This part carries the fixed axle of a hub-motor wheel and links it to two suspension arms and a damper. Positions are from the axle's centre, as rearward and upward in mm.

- Arm pins at (−25, −16) and (−25, 34); damper pin at (42, −26). All three ends are forks 27.4 mm wide inside.
- Bought bushes for the 10 mm pins: 12 mm outside, 10 mm long, flange 1 mm, one from each side.
- Axle: 17 mm shank with a flat on top, 7.5 mm from its centre and 12 mm long. The shank is full for 21 mm from the spacer; the last 4 mm before the nut are thread relief and thread. An M16 nut at 35 N m draws it against a 22 mm spacer. There are 25 mm between spacer and nut.
- The wheel's middle plane is 48 mm from this part's. There it brings 250 N upward and, 86 mm below the axle, 175 N of drive or sideways skid.
- Indoor use over wet floors; 12,000 a year.

Four parallel bores must keep their spacing, and the metal between them only has to tie them together. That suits a casting in A380, with the bores cored small, then drilled and reamed in one jig.

All bosses are 25 mm long. With two bush flanges they measure 27 mm in the 27.4 mm forks, and the same length fits between spacer and nut. Between the bosses runs an I-section: a 5 mm web inside a rim 18 mm wide and 4 mm thick, drafted both ways from the middle.

A sideways skid is the worst case: it bends the axle in its bore with 250 × 0.048 + 175 × 0.086 = 27 N m. The shank bears over 20.5 mm, its full 21 mm less the chamfer at the bore's mouth. With 17 mm of diameter that is 6 × 27,000 / (17 × 20.5²), or about 23 MPa at the ends of that length, far below the 160 MPa or so at which A380 yields. The boss is 28 mm across, which leaves 5.5 mm of wall. An M6 hole from above takes a set screw onto the axle's flat, which helps the nut's clamp to hold the motor torque.

The model, in build123d:

```python
"""Wheel carrier. x = 0 is its middle plane, y points rearward and z up; the axle's centre is at y = 0, z = 86."""

import math
from build123d import *

DRAFT = 1
WHEEL_D = 172
AXLE_Z = WHEEL_D / 2
BEARING = (17, 35, 10)
KNUCKLES, TAIL = ((-25, 70), (-25, 120)), (42, 60)  # y, z
ARM_HALF = 12.5
BUSH_D = 12
UP = (Align.CENTER, Align.CENTER, Align.MIN)
DOWN = (Align.CENTER, Align.CENTER, Align.MAX)


def lean(height, degrees=DRAFT):
    return abs(height) * math.tan(math.radians(degrees))


def facing(origin, way, x_dir=None):
    return Plane(origin, x_dir=x_dir or ((0, 1, 0) if abs(Vector(way).X) > 0.99 else (1, 0, 0)), z_dir=way)


def outline(points, radius=0, plane=Plane.XY):
    """A polygon with rounded corners."""
    with BuildSketch(plane) as sketch:
        Polygon(*points, align=None)
        if radius:
            fillet(sketch.vertices(), radius)
    return sketch.sketch


def turned(points, arc=360, start=0):
    """A profile of (radius, z) revolved about z."""
    with BuildPart() as part:
        revolve(outline(points, plane=Plane.XZ), Axis.Z, arc)
    return part.part.rotate(Axis.Z, start)


def stud(plane, d, length, draft=DRAFT):
    """A drafted round that is d across on the plane and grows along its normal."""
    with BuildPart(plane) as part:
        Cone(d / 2, d / 2 + length * math.tan(math.radians(draft)), length, align=UP)
    return part.part


def pad(plane, width, length, radius, height, draft=DRAFT):
    """A rounded rectangle that narrows as it rises from the plane."""
    with BuildPart() as part:
        for rise, less in ((0, 0), (height, lean(height, draft))):
            with BuildSketch(plane.offset(rise)):
                if radius:
                    RectangleRounded(width - 2 * less, length - 2 * less, radius - less)
                else:
                    Rectangle(width - 2 * less, length - 2 * less)
        loft(ruled=True)
    return part.part


def bores(plane, spots, d, depth):
    """Plain holes that go from the plane against its normal."""
    with BuildPart(plane) as part:
        with Locations(*spots):
            Cylinder(d / 2, depth, align=DOWN)
    return part.part


def cast_fillets(part, radius, chosen=lambda edge: True):
    """Rounds the inside corners of the casting in hand."""
    fillet([edge for edge in part.part.edges() if chosen(edge) and edge.is_interior], radius)


def bore_across(y, z, d):
    """A reamed bore with both mouths chamfered, right through the carrier."""
    return Plane.YZ * Pos(y, z) * turned([(0, -ARM_HALF), (d / 2 + 0.5, -ARM_HALF), (d / 2, 0.5 - ARM_HALF), (d / 2, ARM_HALF - 0.5), (d / 2 + 0.5, ARM_HALF), (0, ARM_HALF)])


CARRIER_BOSSES = (((0, AXLE_Z), BEARING[0], 28), *((eye, BUSH_D, 21) for eye in (*KNUCKLES, TAIL)))  # place, bore, outside
GATE_PAD = (8, 4, 0, 4)  # on the upper knuckle


def carrier_casting():
    with BuildSketch() as shape:
        Polygon(KNUCKLES[0], TAIL, (0, AXLE_Z), (-14, AXLE_Z + 6), KNUCKLES[1], align=None)
        offset(amount=9)
        fillet(shape.vertices().sort_by_distance((-6, AXLE_Z + 13))[0], 4)
    with BuildSketch() as pocket:
        add(shape.sketch)
        offset(amount=-4)
    with BuildPart() as part:
        extrude(Plane.YZ * shape.sketch, 9, dir=(1, 0, 0), taper=2)
        extrude(Plane.YZ.offset(2.5) * pocket.sketch, 7, dir=(1, 0, 0), taper=-3, mode=Mode.SUBTRACT)
        add(pad(facing((0, KNUCKLES[1][0], KNUCKLES[1][1] + 9), (1, 0, 0)), *GATE_PAD, 1.5))
        for (y, z), bore, outside in CARRIER_BOSSES:
            add(stud(facing((ARM_HALF, y, z), (-1, 0, 0)), outside, ARM_HALF, 1.5))
            add(stud(facing((ARM_HALF, y, z), (-1, 0, 0)), bore - 0.6, ARM_HALF, -2.5), mode=Mode.SUBTRACT)
        cast_fillets(part, 1, lambda edge: abs(edge.center().X - 2.5) < 0.01)
        mirror(about=Plane.YZ)
    return part.part


with BuildPart() as part:
    add(carrier_casting())
    add([bore_across(y, z, bore) for (y, z), bore, _ in CARRIER_BOSSES], mode=Mode.SUBTRACT)
    add(bores(Plane.XY.offset(AXLE_Z + 16), [(0, 0)], 6, 16), mode=Mode.SUBTRACT)

result = part.part
```
